Two links of a robot's upper arm are joined by a spacer that gives the arm its length. We need 800 spacers a year.

Datum: centre of the lower joint face; x to the rear, y across, z square to the face.
- Lower link: M6 threads at (−52, ±50), (−41, ±61.5), (50, ±50) and (39, ±61.5); 6 mm pins at (0, ±60).
- Upper link: a parallel face at z = 98.5, its centre 17.4 mm further forward. From that centre, six M6 threads on a 72 mm circle about (9, 0), at 25°, −20°, −65°, −115°, −160° and 155°; 6 mm pins at (±46, −40).
- The upper link is bolted on first, on the bench. The lower screws must then be reached from outside.
- A 17 mm cable bundle passes through.
- Loads: 395 N m bending fore and aft; from the turning base up to 675 N m more, which twists the spacer when the arm is upright and bends it sideways when the arm is stretched out level.
- Painted surroundings, indoors, dry.

Bending and twist together call for a closed tube, and the two screw patterns for a flange at each end. A sand casting in A356 gives both in one piece, with a core for the cable room.

Between the flanges the body narrows to a nearly round neck, 109 mm outside with walls of about 5.7 mm. Bending both ways at once comes to √(395² + 675²) = 782 N m at most and makes 782,000 / 44,000 = 18 MPa there, and twisting 675,000 / (2 × 8,430 × 5.7) = 7 MPa of shear.

The upper screws go in from inside, through the open lower end, and bear under a 12 mm flange. The lower ones sit in notches milled from the sides, over 11 mm of flange. The notches are 31 mm high, so a 20 mm screw goes in from the side and is tightened with an L-key.

Both faces are milled and have reamed holes for their pins.

The part in CadQuery (millimetres):

```python
"""Upper arm waist."""

import math
import cadquery as cq


def polar(r, degrees, centre=(0, 0)):
    return centre[0] + r * math.cos(math.radians(degrees)), centre[1] + r * math.sin(math.radians(degrees))


def circle_of(count, diameter, start=0, centre=(0, 0)):
    return [polar(diameter / 2, start + 360 * k / count, centre) for k in range(count)]


def sign(v):
    return 1 if v > 0 else -1


def grid(xs, ys):
    return [(x, y) for x in xs for y in ys]


DRAFT = 0.02  # 1.15 degrees, outside
STOCK = 2  # on faces that are machined
ARM_HALF = 70
ARM_FRONT = -41
ARM_REAR = 80
SEAM_TILT = 10
WAIST_LONG = 100


def outline(points, r, y, grow=0.0):
    """The wire at y round a counter-clockwise polygon (x, z) with corners rounded by r, grown by so much all round."""
    points = [cq.Vector(*p) for p in points]
    ways = [(b - a).normalized() for a, b in zip(points, (*points[1:], points[0]))]
    normals = [cq.Vector(way.y, -way.x) for way in ways]
    arcs = []
    for point, enter, leave in zip(points, (normals[-1], *normals), normals):
        middle = (enter + leave).normalized()
        centre = point - middle * (r / middle.dot(leave))
        arcs.append([(p.x, p.y) for p in (centre + n * (r + grow) for n in (enter, middle, leave))])
    band = cq.Workplane("XZ", origin=(0, y, 0)).moveTo(*arcs[-1][2])
    for start, middle, end in arcs:
        band = band.lineTo(*start).threePointArc(middle, end)
    return band.wire().val()


def prism(points, r, *levels):
    """An outline carried through levels (y, growth)."""
    return cq.Workplane(obj=cq.Solid.makeLoft([outline(points, r, y, grow) for y, grow in levels], True))


def parted(points, r, half, edge):
    """Widest at the parting plane, with draft to both sides; the outline holds half way out."""
    lean = DRAFT * half / 2
    return prism(points, r, (half, -lean), (0, lean), (-half, -lean)).faces("<Y or >Y").edges().fillet(edge)


def squircle(plane, a, b, fullness):
    """A closed curve between an ellipse (fullness 2) and a rectangle, 2 a by 2 b."""
    bend = lambda v: math.copysign(abs(v) ** (2 / fullness), v)
    points = [plane.toWorldCoords((a * bend(u), b * bend(v))) for u, v in circle_of(24, 2, 7.5)]
    return cq.Wire.assembleEdges([cq.Edge.makeSpline(points, periodic=True, parameters=list(range(25)))])


DOWNWARD = cq.Plane((0, 0, 0), (1, 0, 0), (0, 0, -1))
CLEARANCE = {2.5: 2.9, 3: 3.4, 4: 4.5, 5: 5.5, 6: 6.6, 8: 9, 12: 13.5}
POINT = 0.5 / math.tan(math.radians(70))  # a 140 degree drill's point, for each mm of diameter


def turned(section, plane, at):
    """A section (r, z) revolved about the plane's z, at each of the points."""
    tool = cq.Workplane("XZ").polyline(section).close().revolve(360, (0, 0, 0), (0, 1, 0)).val()
    return cq.Workplane(plane).pushPoints(at).eachpoint(lambda loc: tool.moved(loc), True)


def drilled(plane, at, d, depth):
    return turned([(0, -depth - POINT * d), (d / 2, -depth), (d / 2, 0.5), (0, 0.5)], plane, at)


def reamed(plane, at, d, depth):
    pilot, deep = d - 0.2, depth + 0.7
    section = [(0, -deep - POINT * pilot), (pilot / 2, -deep), (pilot / 2, -depth), (d / 2, -depth), (d / 2, 0.5), (0, 0.5)]
    return turned(section, plane, at)


WAIST_HIGH, WAIST_SHEAR = polar(WAIST_LONG, SEAM_TILT)
WAIST_ROWS = [(-6, 100, 88, 6), (4, 92, 80, 6), (14, 77, 71, 5.4), (24, 64, 62, 3.4), (34, 56.5, 56.5, 2.5), (44, 54.5, 55, 2.3), (54, 56.5, 56.5, 2.5), (64, 63, 61, 3.1), (74, 74, 67, 4.6), (84, 89, 76, 6), (94, 100, 86, 6), (104, 104, 92, 6)]  # height, half length, half width, fullness


def waist_level(height):
    return cq.Plane((-WAIST_SHEAR * height / WAIST_HIGH, 0, height), (1, 0, 0), (0, 0, 1))


def waist_loft(rows):
    return cq.Workplane(obj=cq.Solid.makeLoft([squircle(waist_level(h), a, b, n) for h, a, b, n in rows]))


def waist_skin():
    half = (ARM_REAR - ARM_FRONT) / 2 / math.cos(math.radians(SEAM_TILT))
    low, high = waist_level(-STOCK).origin, waist_level(WAIST_HIGH + STOCK).origin
    side = [(low.x - half, low.z), (low.x + half, low.z), (high.x + half, high.z), (high.x - half, high.z)]
    return waist_loft(WAIST_ROWS).intersect(parted(side, 2.5, ARM_HALF, edge=1.5))


def upright_print(r, z0, z1, x):
    """A round core that lies in the parting; its ends are crowned for draft."""
    half = r + 2
    lean = DRAFT * half / 2
    crowned = (
        cq.Workplane("YZ", origin=(x, 0, 0))
        .polyline([(-half, z0 + lean), (0, z0 - lean), (half, z0 + lean), (half, z1 - lean), (0, z1 + lean), (-half, z1 - lean)])
        .close()
        .extrude(r + 5, both=True)
    )
    return cq.Workplane("XY", origin=(x, 0, z0 - 5)).circle(r).extrude(z1 - z0 + 10).intersect(crowned)


WAIST_SCREWS = [(u, s * v) for u, v in ((-52, 50), (-41, 61.5), (50, 50), (39, 61.5)) for s in (-1, 1)]
WAIST_DOWELS, HEAD_DOWELS = grid([0], (-60, 60)), grid((-46, 46), [-40])
WAIST_NOTCH, WAIST_LID = 11, 12  # thick under the lower and the upper screws
HEAD_SCREWS = [polar(36, a, (9, 0)) for a in (25, -20, -65, -115, -160, 155)]
WAIST_TOP = waist_level(WAIST_HIGH)


def seam_print(seam, x0, x1, y0, y1, z0, z1):
    """A core through a seam's flange, from y0 to y1 across the arm."""
    levels = [(y, -DRAFT * 1.2 * abs(y)) for y in (y1, 0, y0)]
    x, z = seam.origin.x, seam.origin.z
    return prism([(x + x0, z + z0), (x + x1, z + z0), (x + x1, z + z1), (x + x0, z + z1)], 4, *levels)


WAIST_ROOM = [(-3, 50, 52, 1.8), (11, 50, 52, 1.8), (25, 49, 50, 1.9), (39, 48.5, 49, 2.15), (53, 49.5, 50, 2.3), (67, 52.5, 55, 2.8), (81, 53.5, 60, 3.6), (95, 53.5, 62, 4)]


def waist_core():
    room_high = WAIST_HIGH - WAIST_LID - 1.5 - 3
    return (
        waist_loft(WAIST_ROOM)
        .intersect(cq.Workplane("XY", origin=(0, 0, 3)).box(198, 198, room_high, centered=(True, True, False)))
        .union(seam_print(WAIST_TOP, -10, 28, -10, 54, -WAIST_LID - 8, 30))
        .union(upright_print(48.5, -30, 4, -2))
    )


def screw_notch(u, v):
    x0, x1 = sorted((u - sign(u) * 11, sign(u) * 75))
    return (
        cq.Workplane("XZ", origin=(0, sign(v) * (abs(v) - 5.5), 0))
        .center((x0 + x1) / 2, (WAIST_NOTCH + 42) / 2)
        .rect(x1 - x0, 42 - WAIST_NOTCH)
        .extrude(-sign(v) * 30)
        .edges("|Y")
        .fillet(6)
    )


waist = waist_skin().cut(waist_core())

# lower seam, root screws, dowels
waist = (
    waist.cut(cq.Workplane("XY", origin=(0, 0, -4)).box(400, 400, 8), clean=False)
    .cut(drilled(DOWNWARD, WAIST_SCREWS, CLEARANCE[6], WAIST_NOTCH + 3), clean=False)
    .cut(reamed(DOWNWARD, WAIST_DOWELS, 6, 7), clean=False)
)

# head screw seats, upper seam, head screws, dowels
seats = cq.Workplane(waist_level(WAIST_HIGH)).workplane(offset=-WAIST_LID).pushPoints(HEAD_SCREWS).circle(11 / 2).extrude(-4)
waist = (
    waist.cut(seats, clean=False)
    .cut(cq.Workplane("XY", origin=(0, 0, WAIST_HIGH + 4)).box(400, 400, 8), clean=False)
    .cut(drilled(WAIST_TOP, HEAD_SCREWS, CLEARANCE[6], WAIST_LID + 2), clean=False)
    .cut(reamed(WAIST_TOP, HEAD_DOWELS, 6, 7), clean=False)
)

for u, v in WAIST_SCREWS:
    waist = waist.cut(screw_notch(u, v), clean=False)

result = waist
```
